Four upright contact leaves of a toaster's mains switch, each 7 mm wide and 0.4 mm thick, must be held on a circuit board, and loose mains wires kept away from the moving carriage beside them. From the board's centre (x towards the case, y along the board, mm), the leaves stand at x −7 and y 13.1, 19, 29 and 34.9, with shoulders that rest 8 mm above the board; the inner two are pushed apart with about 1.8 N at a height of 47 mm. Moving parts reach out to x −2.2 and pass over at a height of 51 mm; wires lie beyond x 4.5 and beyond y 42. The magnet that holds the carriage down stands on the board from x −13 to −2 and from y −42 to −4. Two 2.9 mm screws, at (−11.5, 44.8) and (10.5, −43.5), have their heads 1.5 mm above the board. It carries 230 V in warm air, and 200,000 are needed a year.

Live metal, warmth and a steady push on the leaves call for a stiff, flame-retardant insulator: PBT with 30% glass, injection moulded in one piece.

Each pair of leaves stands in a block 8 mm high. Three staggered ribs pinch each leaf in a 0.36 mm gap, 0.04 mm less than its thickness, so it stays upright for soldering without a fastener. The blocks' tops carry the leaves' shoulders and set their height.

The wall between carriage and wires is 84 mm long and 49 mm high, 2 mm under the passing carriage. It is 2 mm thick at the foot, and half a degree of draft a side thins it to 1.1 mm at the top. Returns of 24 and 13 mm at its ends stiffen it, and the longer one screens the wires beyond y 42. Two ears, 1.5 mm thick, take the screws.

The part in FreeCAD (millimetres):

```python
"""Switch frame. Holds the four leaves upright, and walls them and the magnet off from the wires."""

import math

import FreeCAD as App
import Part
from FreeCAD import Vector

WALL, DRAFT = 2, 1
CLEAR = 3.2
POWER_X = 159.5
MAGNET_EAR_T = 1.5
SWITCH_X = 152.5
SWITCH_Y = 24
LEAF_T = 0.4
LEAF_W = 7
MOVING_Y, FIXED_Y, COMB_H = 5, 10.9, 8
GUARD_X, GUARD_Y, GUARD_H = 159.2, (-43.5, 40.5), 49
GUARD_SCREWS = [(-11.5, 44.8), (10.5, -43.5)]


def block(size, height, draft=DRAFT, at=(0, 0)):
    """A round-cornered block that narrows from its foot on."""
    width, depth, radius = size
    u, v = width / 2 - radius, depth / 2 - radius
    core = Part.makePolygon([Vector(-u, -v), Vector(u, -v), Vector(u, v), Vector(-u, v), Vector(-u, -v)])
    foot = core.makeOffset2D(radius)
    top = core.makeOffset2D(radius - height * math.tan(math.radians(draft)))
    return Part.makeLoft([foot, top.translated(Vector(0, 0, height))], True, True).translated(Vector(*at, 0))


x, wall, (front, rear) = SWITCH_X - POWER_X, GUARD_X - POWER_X, GUARD_Y
frame = block((WALL, rear - front, 0.6), GUARD_H, 0.5, (wall, (front + rear) / 2))
for y, length in ((front, 13), (rear, 24)):
    frame = frame.fuse(block((length, WALL, 0.6), GUARD_H, 0.5, (wall + WALL / 2 + 0.1 - length / 2, y)))

# ears for two of the board's screws
roots = ((GUARD_SCREWS[0][0], rear + 2.5), (wall + 2.5, front))
for screw, foot in zip(GUARD_SCREWS, roots):
    place, root = Vector(*screw, 0), Vector(*foot, 0)
    along = (place - root).normalize() * 3.2
    side = Vector(-along.y, along.x, 0)
    outline = Part.Wire(
        [
            Part.Arc(place - side, place + along, place + side).toShape(),
            Part.LineSegment(place + side, root + side).toShape(),
            Part.Arc(root + side, root - along, root - side).toShape(),
            Part.LineSegment(root - side, place - side).toShape(),
        ]
    )
    ear = Part.Face(outline).extrude(Vector(0, 0, MAGNET_EAR_T))
    ear = ear.cut(Part.makeCylinder(CLEAR / 2, MAGNET_EAR_T, place))
    frame = frame.fuse(ear)

for s in (-1, 1):
    frame = frame.fuse(
        block((LEAF_W + 5, FIXED_Y - MOVING_Y + 5.4, 1), COMB_H, at=(x + 0.5, SWITCH_Y + s * (MOVING_Y + FIXED_Y) / 2))
    )

# each leaf is pinched between three staggered ribs
grip, edge = LEAF_T / 2 - 0.02, LEAF_W / 2 + 0.1
half = [(0.5, -grip), (0.5, -1), (edge, -1), (edge, grip), (2.2, grip), (2.2, 1)]
points = [Vector(u, v, 0) for u, v in half + [(-u, v) for u, v in half[::-1]]]
slit = Part.Face(Part.makePolygon(points + points[:1])).extrude(Vector(0, 0, COMB_H))
for y in (MOVING_Y, FIXED_Y):
    for angle in (0, 180):
        frame = frame.cut(
            slit.translated(Vector(0, y, 0))
            .rotated(Vector(0, 0, 0), Vector(0, 0, 1), angle)
            .translated(Vector(x, SWITCH_Y, 0))
        )

result = frame.removeSplitter()
Part.show(result)
```
